We need the member that carries one braced post of an above-ground pool. It lies across the wall line in a shallow hand-dug trench, with its top 2 mm above the lawn.

Distances are from the wall's outer face, outward positive:
- A tie under the pool, 50 mm wide, has 9 mm holes at -585, -555 and -525.
- A floor plate that the water holds down is fixed by M6 screws at -461.5, -241.5 and -21.5.
- Two brackets, 86.5 mm wide, have 6.2 mm holes 28 mm either side of centre, at 22 and 70, and at 798.5 and 846.5. They go on before the beam is laid, with a tool that must reach both faces.

At worst the post lifts with 6.9 kN at 46, and the brace presses down with the same at 809. The tie pulls 9.7 kN. Wet soil, for years. 24,000 a year.

The post lifts between two places that are held down, so this is a beam in bending with a pull along it. I choose a top hat in galvanised DX51D, 2.5 mm thick: a flat top 90 mm wide for the brackets, sides 60 mm deep, and 25 mm lips that put material far from the top and rest on the soil over 140 mm. The floor plate holds it down 288 mm inside the post on average, the brace 763 mm outside: 6.9 × 0.288 × 0.763 / 1.051 = 1.44 kNm. The tie pulls on the flat top, 28 mm above the section's middle, and adds 9.7 × 0.028 = 0.27 kNm. At the rivet holes the section modulus is 12,600 mm³ and the area 603 mm², so I estimate 136 + 16 = 152 MPa at worst. That is 12 MPa over DX51D's yield of 140: as drawn, the beam is too weak. Before it is made, the steel must change to galvanised S250GD, still 2.5 mm thick, with a yield of 250, to be tested.

A closed tube would be stiffer, but the riveting tool could not get inside. The open underside lets it in and drains.

The length is 1,530 mm, from 605 mm inside the wall to 925 mm outside, so it runs past the last hole at both ends. Every hole is in the flat top. The three for the floor plate are 8.7 mm, for M6 clinch nuts, since nobody can hold a nut in the trench. It is punched, roll-formed, cut and painted.

The part in CadQuery (millimetres):

```python
"""Ground beam, drawn upside down: its flat top lies at z = 0, its lips at z = 60 to 62.5.

x runs outward from the beam's inner end; the wall's outer face is at x = 605.
"""

import math
import cadquery as cq

BACK = 3.5  # from the wall to the back of the post
M8_CLEAR = 9
PLATE_T = 2
BASE = PLATE_T  # height of the beam's top above the lawn
POST_W = 90
POST_FACE = BACK + POST_W
BRACE_ANGLE = 41
BRACE_TOP = 720
BRACE_D = 90
COS, TAN = (f(math.radians(BRACE_ANGLE)) for f in (math.cos, math.tan))
BEAM_T, BEAM_H, BEAM_LIP, BEAM_L, BEAM_IN = 2.5, 60, 25, 1530, -605
BEAM_HALF = [
    (POST_W / 2, 0),
    (POST_W / 2, BEAM_H),
    (POST_W / 2 + BEAM_LIP, BEAM_H),
    (POST_W / 2 + BEAM_LIP, BEAM_H + BEAM_T),
    (POST_W / 2 - BEAM_T, BEAM_H + BEAM_T),
    (POST_W / 2 - BEAM_T, BEAM_T),
]
STRAP_BOLTS_Y = [BEAM_IN + y for y in (20, 50, 80)]
POST_BRACKET_Y = 8
CHEEK_HOLES = (25, 51)
CHEEK_HOLE_Z = 36
RIVETS = [(x, y) for x in (-28, 28) for y in (14, 62)]
RIVET_HOLE = 6.2
RIB_PITCH = 220
RIBS_Y = (-135 - RIB_PITCH, -135)
ANGLE_SCREWS_Y, CLINCH_HOLE = [RIBS_Y[0] + (n - 0.5) * RIB_PITCH for n in range(3)], 8.7
AXIS_TOP, LOW_BOLTS_Z = BRACE_TOP - BRACE_D / 2 / COS, BASE + CHEEK_HOLE_Z
ANKLE = (POST_FACE + (AXIS_TOP - LOW_BOLTS_Z) / TAN, LOW_BOLTS_Z)
BRACKETS_Y = (POST_BRACKET_Y, ANKLE[0] - CHEEK_HOLES[0])


def both_sides(half):
    return [(-y, z) for y, z in reversed(half)] + list(half)


def at_bend(edge):
    return abs(edge.Center().y) < POST_W / 2 + BEAM_T / 2


def inside_bend(edge):
    return at_bend(edge) and BEAM_T / 2 < edge.Center().z < BEAM_H + BEAM_T / 2


def outside_bend(edge):
    return at_bend(edge) and not BEAM_T / 2 < edge.Center().z < BEAM_H + BEAM_T / 2


BEAM_HOLES = [
    ([(at + y, x) for at in BRACKETS_Y for x, y in RIVETS], RIVET_HOLE),
    ([(y, 0) for y in STRAP_BOLTS_Y], M8_CLEAR),
    ([(BACK + y, 0) for y in ANGLE_SCREWS_Y], CLINCH_HOLE),
]

beam = (
    cq.Workplane("YZ")
    .polyline(both_sides(BEAM_HALF))
    .close()
    .extrude(BEAM_L)
    .edges("|X")
    .filter(inside_bend)
    .fillet(BEAM_T)
    .edges("|X")
    .filter(outside_bend)
    .fillet(2 * BEAM_T)
)

for points, d in BEAM_HOLES:
    holes = (
        cq.Workplane("XY", origin=(-BEAM_IN, 0, -BEAM_T))
        .pushPoints(points)
        .circle(d / 2)
        .extrude(3 * BEAM_T)
    )
    beam = beam.cut(holes)

result = beam
```
